This rotor lifts a camera mast by turning inside a triangular column of three 0.4 mm steel bands, with up to 250 N at 100 rpm, greased but exposed to some rain; 50 are needed a year. Heights run from the top of the upper of two 12 mm bore bearings, which together reach down to −11.8 mm, and below them a 12 mm bore sprocket has its set screw at −15.5 mm; a fixed block with a 17 mm bore surrounds the shaft up to 32.5 mm, and with the mast down a cable plug on the axis reaches down to 74 mm. The bands' inner faces lie 14 mm from the axis, with slots 14 mm wide and 2 mm high at 11 mm pitch, each band's a third of a pitch above the last, anticlockwise from above, and a fixed 6 mm tube stands in the rotor's centre; below −16.8 mm it bends away to one side, at a radius of 16 mm on its centre line.

The slots form a single-start, right-hand helix of 11 mm lead, so the rotor is a screw whose nut is the column itself. I turn it from 303 stainless, which cuts cleanly and stands the wet.

The core is 27.8 mm across, 0.1 mm clear of the bands. The square thread rises to 31 mm and passes right through them. At the bands' inner faces that crest cuts a chord of 13.3 mm, which fits the 14 mm slot. The thread is 1.6 mm wide in 2 mm. Three turns over 33 mm engage about nine slots, so 250 N means 28 N each.

A 12 mm journal takes bearings and sprocket. The 15 mm neck above it rests on the upper inner ring and clears the fixed block by 1 mm.

The 7.8 mm bore leaves 0.9 mm round the tube where that is straight. At the rotor's foot, 4 mm into the tube's bend, it would leave only 0.27 mm on one side, and a little play in the tube's mounting would make it rub. So the lowest 3 mm of the bore is opened to 9 mm: that leaves over 0.8 mm round the bend and a 1.5 mm wall, and stays below the set screw. The top 26 mm is opened to 20 mm, which saves about 55 g.

The part in CadQuery (millimetres):

```python
"""Mast rotor."""

import cadquery as cq

JOURNAL_D = 12
LEAD = 11
ROTOR_CORE, ROTOR_CREST, ROTOR_THREAD, THREAD_WIDTH, ROTOR_NECK_D, ROTOR_HOLLOW, CABLE_BORE = 27.8, 31, (140, 173), 1.6, 15, (20, 26), 7.8
BASE_BOSS = (25, 107)
CHAIN_Z = 84.2

ROTOR_FOOT = CHAIN_Z + 2
ROTOR_MOUTH = (9, 3)  # diameter and depth of the bore's lower mouth, which clears the tube's bend


def make_mast_rotor():
    """Its greased square thread runs in the slots of the three bands. The fixed tube stands in its bore.
    The top of the upper bearing, from which the brief's heights run, lies at z = 107."""
    bottom, top = ROTOR_THREAD

    # The thread is rooted in the core and runs past both ends, then is trimmed to the crest cylinder
    thread_r = ROTOR_CORE / 2 + 1
    turns = [
        cq.Wire.makeHelix(LEAD, LEAD, thread_r, center=cq.Vector(0, 0, bottom + k * LEAD)).Edges()[0]
        for k in range(-1, 4)
    ]
    ridge = (
        cq.Workplane("XZ")
        .center(thread_r, bottom - LEAD)
        .rect(4, THREAD_WIDTH)
        .sweep(cq.Wire.assembleEdges(turns), isFrenet=True, transition="transformed")
    )
    thread = (
        cq.Workplane("XY", origin=(0, 0, bottom))
        .circle(ROTOR_CREST / 2)
        .extrude(top - bottom)
        .rotate((0, 0, 0), (0, 0, 1), 50)
        .intersect(ridge)
    )

    core_r = (ROTOR_CORE + 0.02) / 2
    hollow_r, hollow_floor = ROTOR_HOLLOW[0] / 2, top - ROTOR_HOLLOW[1]
    mouth_r, mouth_top = ROTOR_MOUTH[0] / 2, ROTOR_FOOT + ROTOR_MOUTH[1]
    core = (
        cq.Workplane("XZ")
        .polyline([
            (mouth_r, ROTOR_FOOT),
            (JOURNAL_D / 2, ROTOR_FOOT),
            (JOURNAL_D / 2, BASE_BOSS[1]),
            (ROTOR_NECK_D / 2, BASE_BOSS[1]),
            (ROTOR_NECK_D / 2, bottom),
            (core_r, bottom),
            (core_r, top),
            (hollow_r, top),
            (hollow_r, hollow_floor),
            (CABLE_BORE / 2, hollow_floor),
            (CABLE_BORE / 2, mouth_top),
            (mouth_r, mouth_top),
        ])
        .close()
        .revolve(360, (0, 0, 0), (0, 1, 0))
    )
    return core.union(thread)


result = make_mast_rotor()
```
